This plate senses whether a pool robot is moving, and holds or frees its turning head. The pivot is the x axis, with x measured from the head's axis; +y is ahead, z up, in mm.

A 5 mm pin carries the plate from x 70 to 84; the pin's head, 7 across, takes up x 84.4 to 86. While the robot travels at about 16 m/min, the passing water must keep the plate down, leaning back on a ledge at z 11, which ends at x 70 and is flat back to y -19. Part of it then bears on a fixed peg, 9 across, centred at x 92, y 4.5, with its top at z -1; the peg pushes back with 0.6 N. When the robot stops, a 70 x 30 x 4 foam float centred at x 35, 90 from the pivot, lifts the plate with 0.035 N net. It must be clear of the peg within 80°.

Lying, it may reach z 75. Chlorinated water and sun; 30,000 a year.

The forces are tiny, so the levers decide. The claw meets the peg 4.1 mm below the pivot: 0.6 N gives 2.5 N mm, which helps to lift. The float adds 0.035 N x 90 mm x cos 20° = 3 N mm. Against both, 5.5 N mm together, the water bears on the paddle's 74 cm². At 20° to the flow it takes only about 0.7 of the full 36 Pa, centred some 60 mm from the pivot: that is 11 N mm, twice what lifts it, and enough to stay down. The margin over friction on release is small and must be tested.

The paddle reaches 115 mm and lies at 20°, so its top is at z 52. It is injection moulded in ASA, 3 mm thick, with a 1.5 mm rim, and two ribs stiffen the narrow arm. A foot under the arm rests on the ledge.

The hub's bore tapers from 5.55 to 5.25 mm, free on the pin. A slide forms it together with the claw. Two bosses under the paddle take the float's screws.

The part in CadQuery (millimetres):

```python
"""Swing plate. About its pivot, which is the x axis; the paddle reaches along -y, its rim faces +z.

Drawn level: in place it lies with the paddle raised by PLATE_LIE.
PEG_TOP, PIVOT_Z and TOWER_Z (the ledge) are heights above the pool floor, not from the pivot."""

import math
import cadquery as cq

DRAFT = 1
RIB_DRAFT = 0.6
PILOT_29 = 2.4
BOSS_29 = 7
LEAD_IN = 0.4
PEG_TOP = 134
HEAD_R = 78
TOWER_Z = 146
PIVOT_Z = PEG_TOP + 1
PIVOT_D = 5
PLATE_LIE = 20
PLATE_OFFSET, PLATE_T, PLATE_RIM, PLATE_ROOT = 9, 3, 1.5, 6
HUB_R, HUB_X0, CHEEK_X, HUB_X1, CLAW_X = 4.6, 70.5, 80, 84, 95
PADDLE = ((HUB_X0, PLATE_ROOT, 1.5), (HUB_X0, 11, 3), (63, 16, 3), (61, 29, 14), (47, 41, 16), (24, 43, 20), (6, 46, 4), (-13, 79, 32), (20, 115, 42), (82, 115, 44), (103, 54, 34),
          (HUB_X1, 21, 20), (HUB_X1, PLATE_ROOT, 1.5))
CLAW = ((1.3, -3.7, 0.3), (1.6, -7.5, 0.8), (-5.2, -7.5, 4.5), (-6.6, -3.6, 0.8), (-3.3, -2.1, 0.5), (-2.2, -3.9, 2.5))
HUB = ((-9.5, PLATE_OFFSET), (-3.2, -HUB_R, 4.5), (HUB_R, -HUB_R, 4.5), (HUB_R, HUB_R, 4.5), (-3.8, HUB_R - 0.2, 1), (-PLATE_ROOT + 0.1, PLATE_OFFSET))
CLAW_CHEEK = ((-9.7, PLATE_OFFSET), (-6, -7.8, 5), (2.2, -7.8, 1), (3.8, -2), (-3.5, 2), (-PLATE_ROOT - 1, PLATE_OFFSET))
ARM_RIBS, ARM_RIB_T, ARM_RIB_H, ARM_RIB_END = (73.5, 82), 2.4, 7, 77
FOOT_X, FOOT_S = (64, 69), (18, 22)
FLOAT_AT = (35, 90)
FLOAT_T = 4
FLOAT_SCREW_X = 17


def tan(angle):
    return math.tan(math.radians(angle))


def outline(workplane, *corners):
    """A closed wire from corners (x, y) or (x, y, radius)."""
    path = workplane
    for i, corner in enumerate(corners):
        at = cq.Vector(*corner[:2])
        start = at
        if len(corner) == 3:
            radius = corner[2]
            a = (cq.Vector(*corners[i - 1][:2]) - at).normalized()
            b = (cq.Vector(*corners[(i + 1) % len(corners)][:2]) - at).normalized()
            half = a.getAngle(b) / 2
            leg = radius / math.tan(half)
            start, end = at + a * leg, at + b * leg
            middle = at + (a + b).normalized() * (radius * (1 / math.sin(half) - 1))
        path = path.lineTo(start.x, start.y) if i else path.moveTo(start.x, start.y)
        if len(corner) == 3:
            path = path.threePointArc((middle.x, middle.y), (end.x, end.y))
    return path.close()


def level(z):
    return cq.Workplane("XY", origin=(0, 0, z))


def oblong(x0, x1, y0, y1, radius=0):
    """A rectangle on the underside of the plate."""
    corners = ((x0, y0), (x1, y0), (x1, y1), (x0, y1))
    return outline(level(PLATE_OFFSET), *[(x, y, radius) if radius else (x, y) for x, y in corners])


def across(section, x0):
    """A section in (y, z), at x0."""
    return outline(cq.Workplane("YZ", origin=(x0, 0, 0)), *section)


plan = [(x, -s, r) for x, s, r in PADDLE]
top = PLATE_OFFSET + PLATE_T + PLATE_RIM
plate = outline(level(PLATE_OFFSET), *plan).extrude(top - PLATE_OFFSET, taper=3)
plate = plate.cut(outline(level(top), *plan).offset2D(-2.4).extrude(-PLATE_RIM, taper=10))

for section, x0 in ((HUB, HUB_X0), (CLAW_CHEEK, CHEEK_X)):
    drafted = oblong(x0, HUB_X1 + 1, -12, 12).extrude(-12 - PLATE_OFFSET, taper=RIB_DRAFT)
    plate = plate.union(across(section, x0).extrude(HUB_X1 - x0).intersect(drafted))
plate = plate.union(across(CLAW, HUB_X1).extrude(CLAW_X - HUB_X1, taper=RIB_DRAFT))

keel = ((-PLATE_ROOT - 1, PLATE_OFFSET), (-ARM_RIB_END, PLATE_OFFSET), (-FOOT_S[1], PLATE_OFFSET - ARM_RIB_H), (-HUB_R, PLATE_OFFSET - ARM_RIB_H))
for x in ARM_RIBS:
    drafted = oblong(x - ARM_RIB_T / 2, x + ARM_RIB_T / 2, -ARM_RIB_END - 1, 1).extrude(-10 - PLATE_OFFSET, taper=RIB_DRAFT)
    plate = plate.union(across(keel, x - 2).extrude(4).intersect(drafted))

# The foot stands on the ledge, here called blister, while the plate lies
blister = level(-30).circle(2 * HEAD_R).extrude(TOWER_Z - PIVOT_Z + 30).rotate((0, 0, 0), (1, 0, 0), PLATE_LIE)
foot = oblong(*FOOT_X, -FOOT_S[1], -FOOT_S[0], 1).extrude(-3 - PLATE_OFFSET, taper=DRAFT)
plate = plate.union(foot.cut(blister))

bore_r, bore_length = (PIVOT_D + 0.55) / 2, HUB_X1 - HUB_X0 + 2
plate = plate.cut(cq.Workplane(obj=cq.Solid.makeCone(
    bore_r, bore_r - bore_length * tan(0.55), bore_length, cq.Vector(HUB_X1 + 1, 0, 0), cq.Vector(-1, 0, 0))))

boss_r = (BOSS_29 - 0.5) / 2
boss = cq.Workplane(obj=cq.Solid.makeCone(
    boss_r, boss_r - FLOAT_T * tan(RIB_DRAFT), FLOAT_T, cq.Vector(0, 0, PLATE_OFFSET), cq.Vector(0, 0, -1)))
# A hole with a lead-in at its mouth, z0
z0, z1 = PLATE_OFFSET - FLOAT_T, PLATE_OFFSET + 1.6
pilot = (
    cq.Workplane("XZ")
    .polyline([
        (0, z0),
        (PILOT_29 / 2 + LEAD_IN, z0),
        (PILOT_29 / 2, z0 + LEAD_IN),
        (PILOT_29 / 2 - (z1 - z0) * tan(RIB_DRAFT), z1),
        (0, z1),
    ])
    .close()
    .revolve(360, (0, 0, 0), (0, 1, 0))
)
for x in (FLOAT_SCREW_X, -FLOAT_SCREW_X):
    at = (FLOAT_AT[0] + x, -FLOAT_AT[1], 0)
    plate = plate.union(boss.translate(at)).cut(pilot.translate(at))

result = plate
```
